- Push button on the front of a lab instrument; passes a finger's push to a switch on a board behind the cover.
- Datum: the cover's outer surface, depth counted inward.
- Cover: 4.4 mm thick, with a round hole that tapers from 16.7 to 16.5 mm.
- Switch: its tip is at 9.55 mm, 3.5 mm across; it moves 0.3 mm and takes 4 N.
- A second button sits 22 mm away, centre to centre.
- It must not fall out, nor jam when pushed off centre.
- Wiped daily with alcohol.
- Two per machine, 400 a year.

At 400 a year a mould would hardly pay, and the shape is round, so I turn it from black acetal rod and part it off. Acetal slides well without grease, stands alcohol, and needs no paint that could wear off under fingers.

The head is 16 mm across, which leaves at least 0.25 mm round it in the hole. It is 5.8 mm long: it stands about 1 mm proud, so a finger finds it, and reaches through the full thickness of the cover.

Behind it a 19 mm flange, 1.5 mm thick, keeps it from coming out. Two such flanges at 22 mm spacing still have 3 mm between them. The flange rests about 0.35 mm behind the cover, so it doesn't rub. When the head is pushed at its edge, the flange's far side meets the cover and the button works the switch at a tilt of about 3.4°; it would bind in the hole only at about 6°.

A 6 mm stem, 3.3 mm long, ends right at the switch's tip. Lost motion is at most the 0.35 mm in front of the flange when the head is pushed in the middle, and about 0.55 mm at its edge. The switch's own spring returns the button. Edges are broken by 0.3 mm.

CAD program (CadQuery, mm):

```python
"""Button. z = 0 is its face, 1.05 mm outside the cover's outer surface; z runs inward."""

import cadquery as cq

EDGE = 0.3  # lead-in on each outer corner
BUTTON_D = 16
BUTTON_STEPS = [(BUTTON_D, 5.8), (BUTTON_D + 3, 1.5), (6, 3.3)]  # diameter and length, from the face inward

(cap_d, cap_l), (flange_d, flange_l), (stem_d, stem_l) = BUTTON_STEPS

cap = cq.Workplane("XY").circle(cap_d / 2).extrude(cap_l).faces("<Z").edges().chamfer(EDGE)

flange = (
    cq.Workplane("XY", origin=(0, 0, cap_l))
    .circle(flange_d / 2)
    .extrude(flange_l)
    .edges("%CIRCLE")
    .chamfer(EDGE)
)

stem = (
    cq.Workplane("XY", origin=(0, 0, cap_l + flange_l))
    .circle(stem_d / 2)
    .extrude(stem_l)
    .faces(">Z")
    .edges()
    .chamfer(EDGE)
)

result = cap.union(flange).union(stem)
```
